A screw terminal strip has to sit on the round, earthed aluminium tube of a fan. This part gives it a flat base. Datum: the strip's seating plane, 136.5 mm from the fan's axis, with the strip's centre 38.5 mm to one side.
- Tube: 130 mm outside radius.
- Strip: 37.6 mm long, parallel to the fan's axis, and 19 mm wide.
- Two M3 screws, 10 mm either side of the centre, pass through the strip into 7 mm bosses on the tube. The bosses end 2 mm below the seating plane.
- The strip's brass ends 7.5 mm either side of its centre line, 1.2 mm above the seat. Keep 3 mm of air from there to the tube.
- A fitter tightens wires here with a screwdriver.
- Warm cabinet air, 230 V; must not feed a flame.
- 20,000 a year.

It must insulate, stay stiff when warm and resist flame, so I mould it in PA6 V0.

The top is a 2 mm plate that lies directly on the two bosses. The screws clamp strip, plate and boss in one stack, so the thin sides carry no preload. Their holes are 3.4 mm.

The plate is 44 x 23 mm, larger than the strip all round. Its long edges lie 11.5 mm from the centre line, 4 mm beyond the ends of the brass, so the air path to the tube is longer than the 3 mm asked for.

Sides about 1.65 mm thick run down from the plate and are cut to the tube's 130 mm radius. They steady the plate's edges when a screwdriver pushes off centre, and they close the space under the terminals to stray wire strands. The inside is hollow, which keeps the walls even, and all sides have 1° of draft.

The model, in OpenSCAD:

```openscad
// Terminal saddle.

$fn = 96;

DRAFT = 1;
WALL = 2;
RING_Z = 38;
RING_DEPTH = 80;
RING_END = RING_Z + RING_DEPTH;
TUBE_R = 130;
STRIP_X = 136.5;
STRIP_Y = 38.5;
STRIP_Z = 79;
SADDLE = [44, 23];
POLE_PITCH = 10;

STRIP_FIXINGS = [[-POLE_PITCH, 0], [POLE_PITCH, 0]];

// A block of that size at z0, which narrows toward z1.
module drafted(width, depth, z0, z1, draft = DRAFT) {
    inset = 2 * (z1 - z0) * tan(draft);
    translate([0, 0, z0])
        linear_extrude(height = z1 - z0, scale = [1 - inset / width, 1 - inset / depth])
            square([width, depth], center = true);
}

// The fan's tube, as the saddle lies on it.
module ring_tube() {
    translate([-STRIP_Z, STRIP_Y, -STRIP_X])
        rotate([0, 90, 0])
            cylinder(r = TUBE_R, h = 4 * RING_END, center = true, $fn = 720);
}

module saddle_hollow() {
    drafted(SADDLE[0] - 2.6, SADDLE[1] - 2.6, -20, -WALL);
}

module terminal_saddle() {
    difference() {
        drafted(SADDLE[0] + 0.7, SADDLE[1] + 0.7, -20, 0);
        ring_tube();
        saddle_hollow();
        for (p = STRIP_FIXINGS)
            translate(p)
                cylinder(r = 1.7, h = 10, center = true);
    }
}

terminal_saddle();
```
